- Half of the case round one finger's motor drive in a force feedback glove, used indoors.
- Datum: finger's bending axis (z, across the hand) where it crosses the swing axis (y, away from the hand); x forward. This half lies at z < 0.
- Core: x −7.8 to 7.5, face at z −4.75. Two 2 mm dowels stand out 1.25 at (−4.9, −12.2) and (5.3, −12.2). M1.6 threads at (5.2, 0.4), (5.2, −4.6), (5.2, −9.6), (−4.8, −6.7).
- Servo: 27.5 long behind x −8, y −17 to 6, 12 thick. Its 2.1 wide lead leaves downward at x −31.5.
- A 3.53 x 2 bush on the z axis carries up to 210 N.
- The servo's mitre gear, 10.7 across, and the 10.97 bush behind it, at x −7.95 to −5.55, reach past the core's face.
- A 12 wide sensor board lies below y −14.9.
- Neighbouring drives pivot 20 away and must spread 13 degrees.
- 800 a year.

The gears need the shaft bush held true to the core, so I mill this half from 6061-T6 and anodise it. Two reamed 2.01 mm holes take the dowels, and four 1.7 mm holes pass the screws.

In front it is a plate 2.5 mm thick on the core's face. The bush seat goes 2 mm into it, and a 0.95 mm relief clears the servo's gear and the bush behind it. A deeper relief at the bottom clears the sensor board.

Behind the core it becomes half a box round the servo, with 0.05 mm of play and a 1.2 mm side wall. That wall cannot run to the rear: with 7.25 mm half thickness, neighbours would touch before 9 degrees. From x −24 back I cut the outside to 5.9 mm, which opens the wall and leaves a frame. Then 36.5 sin 6.5° + 5.9 cos 6.5° = 10 mm, exactly half the pitch at 13 degrees. A gap in the lower wall lets the lead out.

The part in CadQuery (millimetres):

```python
"""Inner shell."""

import math
import cadquery as cq

PLAY = 0.25  # beside the sensor board
FRONT, REAR, TOP, BOTTOM, NOSE_R = 7.5, -36.5, 7, -18, 5.5
CORE_HALF, CORE_REAR = 4.75, -7.8
SHELL_FRONT = 7.25
TAIL_X, TAIL_HALF = -24, 5.9  # behind here a finger's shells are only a frame round the servo: neighbours spread 13 degrees
SHELL_SCREWS, SHELL_HOLE = [(5.2, 0.4), (5.2, -4.6), (5.2, -9.6), (-4.8, -6.7)], 1.7
DOWELS = [(-4.9, -12.2), (5.3, -12.2)]
DOWEL_D = 2
DOWEL_HOLE = 2.01
DOWEL_DEPTHS = (1.5, 2)
POCKET_R, POCKET_PLAY = 1.3, 0.05
LEAD_X, LEAD_GAP = -31.5, 1.4  # the servo's flat lead leaves by a gap between the shells
SERVO_FACE, SERVO_LENGTH, SERVO_WIDTH, SERVO_THICK, SERVO_AXIS = -8, 27.5, 23, 12, 6
TRACK_R, TRACK, TRACK_DEPTH = (2.4, 5.6), (40, 313), 0.95  # the ring that the lever gear's teeth sweep in the other half; this half only mirrors it
KEYHOLE_HALF = 3.3
BUSH_D, BUSH_LENGTH, BUSH_LEAD_IN = 3.5, 2, 0.15
SWING_BOARD_Y = -14.9
SENSOR_R = 6


def polar(radius, angle, about=(0, 0)):
    return about[0] + radius * math.cos(math.radians(angle)), about[1] + radius * math.sin(math.radians(angle))


def plate(x0, x1, y0, y1, depth, top=0):
    """A block that reaches down from a height."""
    return cq.Workplane("XY", origin=(x0, y0, top)).rect(x1 - x0, y1 - y0, centered=False).extrude(-depth)


def bore(at, *steps):
    """A stepped bore down from the core's face, each step a (diameter, depth), with a lead-in chamfer at its mouth."""
    radius = steps[0][0] / 2
    profile = [(0, -CORE_HALF), (radius + BUSH_LEAD_IN, -CORE_HALF), (radius, -CORE_HALF - BUSH_LEAD_IN)]
    for i, (diameter, depth) in enumerate(steps):
        if i:
            profile.append((diameter / 2, -CORE_HALF - steps[i - 1][1]))
        profile.append((diameter / 2, -CORE_HALF - depth))
    profile.append((0, -CORE_HALF - steps[-1][1]))
    return cq.Workplane("XZ").polyline(profile).close().revolve(360, (0, 0, 0), (0, 1, 0)).translate((*at, 0))


def gear_track():
    """A ring for the lever gear's teeth, which run only in the other half, and behind it the room for the servo's gear and its bush."""
    inner, outer = TRACK_R
    start, end = TRACK
    middle, centre, half = (start + end) / 2, (inner + outer) / 2, (outer - inner) / 2
    ring = (
        cq.Workplane("XY", origin=(0, 0, -CORE_HALF))
        .moveTo(*polar(outer, start))
        .threePointArc(polar(outer, middle), polar(outer, end))
        .threePointArc(polar(half, end + 90, polar(centre, end)), polar(inner, end))
        .threePointArc(polar(inner, middle), polar(inner, start))
        .threePointArc(polar(half, start - 90, polar(centre, start)), polar(outer, start))
        .close()
        .extrude(-TRACK_DEPTH)
    )
    return ring.union(plate(RIM_END, -centre, -KEYHOLE_HALF, KEYHOLE_HALF, TRACK_DEPTH, -CORE_HALF))


SERVO_POCKET = (SERVO_FACE - SERVO_LENGTH - POCKET_PLAY, SERVO_AXIS - SERVO_WIDTH - POCKET_PLAY, SERVO_AXIS + POCKET_PLAY, SERVO_THICK / 2 + POCKET_PLAY)  # rear, bottom, top, floor
RELIEF = (4.6, SWING_BOARD_Y + 0.3, SENSOR_R + PLAY)  # front, top and floor of the shells' room for the swing sensor
RIM_END = CORE_REAR - 0.2
FINGER_FLANK = ((FRONT, -SHELL_FRONT), (TAIL_X, -SHELL_FRONT), (TAIL_X, -TAIL_HALF), (REAR, -TAIL_HALF))

rear, bottom, top, floor = SERVO_POCKET

# The side profile, with the nose rounded
part = (
    cq.Workplane("XZ", origin=(0, TOP, 0))
    .polyline([(FRONT, -CORE_HALF), *FINGER_FLANK, (REAR, 0), (RIM_END, 0), (RIM_END, -CORE_HALF)])
    .close()
    .extrude(TOP - BOTTOM)
    .edges("|Z and >X and >Y")
    .fillet(NOSE_R)
)

# Room for the servo, the swing sensor, the lead and the gears
part = (
    part.cut(plate(rear, RIM_END + POCKET_R, bottom, top, floor).edges("|Z").fillet(POCKET_R))
    .cut(plate(RIM_END, RELIEF[0], BOTTOM - 2 * POCKET_R, RELIEF[1], RELIEF[2]).edges("|Z").fillet(POCKET_R))
    .cut(plate(LEAD_X - 2, RIM_END, BOTTOM, bottom, LEAD_GAP))
    .cut(gear_track())
)

# Bush, dowels and screws
part = part.cut(bore((0, 0), (BUSH_D, BUSH_LENGTH)))
for at in DOWELS:
    part = part.cut(bore(at, (DOWEL_HOLE, DOWEL_DEPTHS[0]), (DOWEL_D - 0.1, DOWEL_DEPTHS[1])))
part = part.cut(cq.Workplane("XY").pushPoints(SHELL_SCREWS).circle(SHELL_HOLE / 2).extrude(-SHELL_FRONT - 1))

result = part
```
